The user of a bench microplate sealer sets temperature and time by turning and pushing one knob, often with gloves on. Heights are from the panel's face, along the shaft.

- Encoder shaft: 6 mm in diameter, ends at 13 mm; a flat on its last 10 mm leaves 4.5 mm across
- The shaft's 7 mm bush ends level with the panel's face
- Turning is endless, with detents of 15 N mm
- Pushing takes 4 N over 0.5 mm, and the knob must not touch the panel
- Neighbours: 13.5 mm buttons centred 39.5 mm to the left and right, and a display window whose edge is 27.5 mm above the shaft's centre
- The knob must not slip or work loose, yet must go on by hand from the front
- Room temperature, wiped with 70 % ethanol
- 1,000 a year

A 24 mm knob turns the 15 N mm detent with 15 / 12 = 1.25 N at the rim, and leaves about 20 mm to the button on either side for gloved fingers. It is moulded in ABS.

The knob is a cup with 2 mm walls and a 2 mm top, since a solid one would sink as it cooled. Its outside tapers by 3° to leave the mould. The rim starts 1 mm above the panel, so 0.5 mm remains when the knob is pushed.

Inside stands a 7 mm long hub with a D-shaped socket, 6 mm round and 4.5 mm across the flat. The flat carries the torque. The hub's wall is 1.2 mm, and a 1 mm slit runs 5 mm up it. A spring ring around the hub can then close it on the shaft, so the grip doesn't rest on a press fit in plastic alone.

The socket has its full size at the mouth, and its draft is only 0.2°, on a core polished lengthwise, so that the knob goes on by hand. This leaves it 0.05 mm tight at the closed end. The last 2 mm have no slit, and the ABS there, 1.3 mm thick, stretches by 0.7 %. It presses on the shaft with about 0.007 × 2200 × 1.3 / 3 = 6.7 MPa, so over 35 mm² and at a friction of 0.25, pushing the knob home takes 6.7 × 35 × 0.25 = 59 N. A draft of 0.6° would narrow the socket to 5.85 mm, 0.15 mm less than the shaft. The ABS would then stretch by about 2 %, close to its yield, and pushing the knob home would take over 100 N. Opening the whole socket instead would leave its slit part loose, as the thin ring is too weak to bend the hub's halves inward.

The part in FreeCAD (millimetres):

```python
"""Knob."""

import math

import FreeCAD as App
import Part
from FreeCAD import Vector

DRAFT = 1
SOCKET_DRAFT = 0.2  # core polished lengthwise; more draft would grip the shaft too tightly
KNOB_HUB = 1.2
KNOB_SOCKET = 7
KNOB_D = 24
KNOB_TOP = 15
KNOB_TAPER = 3
HUB_END = KNOB_TOP - 2 - KNOB_SOCKET


def inset(height, taper):
    return height * math.tan(math.radians(taper))


def tapered_disc(radius, height, fillet):
    """Cone standing on z = 1, with its top edge rounded."""
    cone = Part.makeCone(radius, radius - inset(height, KNOB_TAPER), height, Vector(0, 0, 1))
    top = [e for e in cone.Edges if abs(e.CenterOfMass.z - (1 + height)) < 0.01]
    return cone.makeFillet(fillet, top)


def d_wire(radius, flat, z):
    """Circle cut off at y = flat."""
    x = math.sqrt(radius**2 - flat**2)
    left, right = Vector(-x, flat, z), Vector(x, flat, z)
    arc = Part.Arc(left, Vector(0, -radius, z), right)
    return Part.Wire([arc.toShape(), Part.makeLine(right, left)])


def rectangle_wire(length, width, z):
    x, y = length / 2, width / 2
    return Part.makePolygon([
        Vector(-x, -y, z), Vector(x, -y, z), Vector(x, y, z), Vector(-x, y, z), Vector(-x, -y, z),
    ])


knob = tapered_disc(KNOB_D / 2, KNOB_TOP - 1, 1.2)
knob = knob.cut(tapered_disc(KNOB_D / 2 - 2, KNOB_TOP - 3, 0.8))

# hub and socket for the 6 x 4.5 D-shaft
hub_r = 3 + KNOB_HUB
grow = inset(KNOB_SOCKET, DRAFT)
hub = Part.makeLoft([
    d_wire(hub_r, hub_r - 1.5, HUB_END),
    d_wire(hub_r + grow, hub_r - 1.5 + grow, HUB_END + KNOB_SOCKET),
], True, True)
knob = knob.fuse(hub).removeSplitter()

shrink = inset(KNOB_SOCKET, SOCKET_DRAFT)
socket = Part.makeCone(3, 3 - shrink, KNOB_SOCKET, Vector(0, 0, HUB_END))
flat = Part.Face(Part.makePolygon([
    Vector(-5, 1.5, HUB_END),
    Vector(-5, 5, HUB_END),
    Vector(-5, 5, HUB_END + KNOB_SOCKET),
    Vector(-5, 1.5 - shrink, HUB_END + KNOB_SOCKET),
    Vector(-5, 1.5, HUB_END),
])).extrude(Vector(10, 0, 0))
knob = knob.cut(socket.cut(flat))

# slit, so that the ring closes the hub on the shaft
narrow = 2 * inset(5, DRAFT)
slit = Part.makeLoft([
    rectangle_wire(10, 1, HUB_END),
    rectangle_wire(10 - narrow, 1 - narrow, HUB_END + 5),
], True, True)

result = knob.cut(slit).removeSplitter()
Part.show(result)
```
